A planning trolley's cabinet is low in front, under the worktop, and rises to a column behind that carries two monitors. This part closes it from above. Datum: x toward the back, y across, z up from the floor.

- Side sheets: inner faces at y = ±163.5. Their edge steps from z = 665 in front to z = 872 behind, at x = 40.
- Front sheet: inner face at x = −253.5, with inner corners of 34.5 mm radius.
- Back sheet: x = 285 outside, ending at z = 847.
- All are joined for good, with flush seams.
- Monitor arm: M6 screws at x = 146 and 194, y = ±24, and a 24 mm cable bush at (170, 0). A separate 4 mm plate underneath takes its 30 N m into the sides.
- Two worktop supports, 25 × 25 mm in outline, pass through the step against each side, with their foot at z = 821.5.
- Wiped with disinfectant. 40 a year.

Lower deck, step, upper deck and back lip follow one another, so a single sheet with three bends makes them all. That leaves no seam across the top where liquid could enter. DC01 at 1.5 mm bends tightly and welds cleanly; the plate below takes the monitors' load, so this sheet needn't. Bare DC01 would rust under the disinfectant, so the cabinet is painted white once its seams are welded and ground.

The sheet is 327 mm wide and fits between the side sheets, which leaves an outside corner to weld and grind flush. The 25 mm lip at the back comes down to z = 847 and meets the back sheet edge to edge. The front corners are rounded to 34.5 mm to follow the front sheet.

All openings are cut in the flat. The step has a notch at each side, with 0.3 mm round the worktop support. The upper deck has four 6.6 mm holes and one of 24 mm for the monitor arm and its leads.

The part in build123d (millimetres):

```python
"""Cabinet top."""

import math
from build123d import *

LARGE_BUSH = 24
CABINET_X, CABINET_Y, CABINET_T, CABINET_R, BOX_TOP, COLUMN_X, TABLE_Z = (-255, 285), 165, 1.5, 36, 665, 40, (826, 872)
RIVET_HEAD = (13, 1.5)
BEARER_W = 25
BEARER_T = 3
ARM_X = 170
DOWN = (Align.CENTER, Align.CENTER, Align.MAX)
CUT, COMMON = Mode.SUBTRACT, Mode.INTERSECT
CLEAR = {2: 2.4, 3: 3.4, 4: 4.5, 5: 5.5, 6: 6.6, 8: 9, 10: 11}


def grid(a, b):
    return [(u, v) for u in a for v in b]


def both(size, middle=0):
    return middle - size, middle + size


def level(z, way=1):
    """A level plane whose x is x; it looks up, or down."""
    return Plane((0, 0, z), x_dir=(1, 0, 0), z_dir=(0, 0, way))


def side(y, way=-1):
    """A plane at y whose y is z; looking toward -y its x is x."""
    return Plane((0, y, 0), x_dir=(-way, 0, 0), z_dir=(0, way, 0))


def path(corners, closed=False):
    """Lines through (x, y) corners; a third number rounds a corner, or chamfers it if negative."""
    points, runs = [Vector(c[0], c[1]) for c in corners], []
    for k, (corner, here) in enumerate(zip(corners, points)):
        radius = corner[2] if len(corner) > 2 else 0
        if not radius:
            runs.append([here])
            continue
        a, b = (points[k - 1] - here).normalized(), (points[(k + 1) % len(points)] - here).normalized()
        half = math.acos(a.dot(b)) / 2
        reach = radius / math.tan(half)
        runs.append([here - a * radius, here - b * radius] if radius < 0 else [here + a * reach, here + (a + b).normalized() * (radius / math.sin(half) - radius), here + b * reach])
    edges = []
    for run, after in zip(runs, runs[1:] + (runs[:1] if closed else [None])):
        edges += [Edge.make_three_point_arc(*run)] if len(run) == 3 else [Edge.make_line(*run)] if len(run) == 2 else []
        edges += [Edge.make_line(run[-1], after[0])] if after and (after[0] - run[-1]).length > 1e-6 else []
    return Wire(edges)


def outline(corners, plane=Plane.XY):
    """A sketch inside those corners."""
    area = sum(a[0] * b[1] - a[1] * b[0] for a, b in zip(corners, corners[1:] + corners[:1]))
    return plane * Face(path(corners if area > 0 else corners[::-1], True))


def rectangle(x, y, radius=0):
    return [(x[0], y[0], radius), (x[1], y[0], radius), (x[1], y[1], radius), (x[0], y[1], radius)]


def mirrored(half):
    """Corners on the +y side, and the same on the -y side."""
    return half + [(c[0], -c[1], *c[2:]) for c in half[::-1]]


def inset(corners, by, wall=None, closed=True):
    """The corners with each side moved to its left, by one distance or by one for each; the radii follow by wall."""
    count, out = len(corners), []
    by = list(by) if isinstance(by, (list, tuple)) else [by] * count
    ways = [(Vector(*corners[(k + 1) % count][:2]) - Vector(*c[:2])).normalized() for k, c in enumerate(corners)]
    for k, corner in enumerate(corners):
        a, b, da, db = ways[k - 1], ways[k], by[k - 1], by[k]
        if not closed and k in (0, count - 1):
            way = b if k == 0 else a
            out.append((corner[0] - way.Y * db, corner[1] + way.X * db))
            continue
        turn = a.X * b.Y - a.Y * b.X
        radius = corner[2] - math.copysign(1, turn) * (db if wall is None else wall) if len(corner) > 2 and corner[2] else 0
        out.append((corner[0] + (da * b.X - db * a.X) / turn, corner[1] + (da * b.Y - db * a.Y) / turn, radius))
    return out


def strip(corners, thickness, plane=Plane.XY):
    """The section of a bent sheet that lies to the left of a line through the corners."""
    return outline(list(corners) + inset(corners, thickness, closed=False)[::-1], plane)


def block(x, y, z, radius=0, mode=Mode.ADD):
    extrude(outline(rectangle(x, y, radius), level(z[0])), z[1] - z[0], mode=mode)


def holes(plane, points, d, depth, bore=None, sink=None):
    """Holes into the face on that plane, with a counterbore (diameter, depth) or a countersink's diameter."""
    with Locations(*[plane * Pos(*p) for p in points]):
        Cylinder(d / 2, depth, align=DOWN, mode=CUT)
        if bore:
            Cylinder(bore[0] / 2, bore[1], align=DOWN, mode=CUT)
        if sink:
            Cone(d / 2, sink / 2, (sink - d) / 2, align=DOWN, mode=CUT)


BACK_TOP = TABLE_Z[1] - 25
CABINET_TOP = [(CABINET_X[1], BACK_TOP), (CABINET_X[1], TABLE_Z[1], 2 * CABINET_T), (COLUMN_X, TABLE_Z[1], 2 * CABINET_T), (COLUMN_X, BOX_TOP, CABINET_T), (CABINET_X[0] + CABINET_T, BOX_TOP)]
CABINET_IN = CABINET_Y - CABINET_T
ARM_SCREWS = grid(both(24, ARM_X), both(24))
BEARER_Z = TABLE_Z[0] - RIVET_HEAD[1] - BEARER_T

with BuildPart() as part:
    extrude(strip(CABINET_TOP, CABINET_T, side(0)), CABINET_IN, both=True)
    extrude(outline(mirrored([(CABINET_X[0] + CABINET_T, CABINET_IN, CABINET_R - CABINET_T), (400, CABINET_IN)])), 1000, mode=COMMON)
    holes(level(TABLE_Z[1]), ARM_SCREWS, CLEAR[6], CABINET_T)
    holes(level(TABLE_Z[1]), [(ARM_X, 0)], LARGE_BUSH, CABINET_T)
    for y in both(CABINET_IN):
        block(both(3, COLUMN_X), both(BEARER_W + 0.3, y), (BEARER_Z - 0.3, BEARER_Z + BEARER_W + 0.3), mode=CUT)  # for the bearers

result = part.part
```
